Bearing oil must not creep along the rotor shafts into a vacuum pump's chamber. This ring flings it off. There is one on each of four shaft ends, so we need 800 a year.

Measure from the rotor's end face toward the bearing. The shaft is 56 mm. A seal sleeve, 71.4 mm outside, ends at 36 mm. The bearing follows at 50 mm, the depth of its shoulder in the housing; its inner ring is 70 mm outside, and nothing beyond that may be touched. All these pieces are clamped in a row, so at the two ends that locate the rotors the ring's width acts directly on the end gap of 0.15 mm. A gauged shim beside it makes the final setting.

Around the ring is a fixed chamber of 90 mm bore, from about 30 to 50 mm, with a 14.5 mm drain hole in its floor centred at about 40 mm. The ring goes in from the bearing side. Speed is 2,930 rpm.

Sleeve and ring must together fill the 50 mm to the bearing shoulder, because the shim's thickness then equals the end gap. The ring is therefore 14 mm wide, and that width is ground. It is turned from C45 tube.

A disc 86 mm across does the throwing. At its rim the oil feels 0.043 x 307² = 4,050 m/s², some 400 times its weight. The disc clears the chamber wall by 2 mm and still passes through the chamber's bore at assembly.

It sits at the sleeve end of the ring, from 36 to 40 mm, so the oil leaves it right above the drain hole. That also keeps 10 mm free between disc and bearing. A bevel on the bearing side narrows the rim to 1 mm.

The neck is 66 mm outside and so presses on the bearing's inner ring only. The bore has 0.03 mm of play on the shaft and slides on by hand.

CAD program (build123d, mm):

```python
"""Throw ring. z = 0 is its sleeve end, 36 mm from the rotor's end face; z runs toward the bearing."""

from build123d import *

SLIP = 0.03
SLEEVE_SEAT_D = 56
SHOULDER = 50
SLEEVE_L = 36
THROW_D, THROW_T, ABUTMENT_D = 86, 4, 66
THROW_LIP = [(THROW_D, 1), (THROW_D - 6, THROW_T), (ABUTMENT_D, THROW_T)]
THROW_L = SHOULDER - SLEEVE_L  # a shim of 0.1 to 0.25 on it, gauged before the ball bearing goes on, gives the fixed gap


def turned(profile):
    """A solid of revolution about z, from (diameter, z) corners."""
    with BuildPart(mode=Mode.PRIVATE) as p:
        with BuildSketch(Plane.XZ):
            Polygon(*[(d / 2, z) for d, z in profile], align=None)
        revolve(axis=Axis.Z)
    return p.part


bore = SLEEVE_SEAT_D + SLIP

result = turned([(bore, 0), (THROW_D, 0), *THROW_LIP, (ABUTMENT_D, THROW_L), (bore + 1, THROW_L), (bore, THROW_L - 0.5)])
```
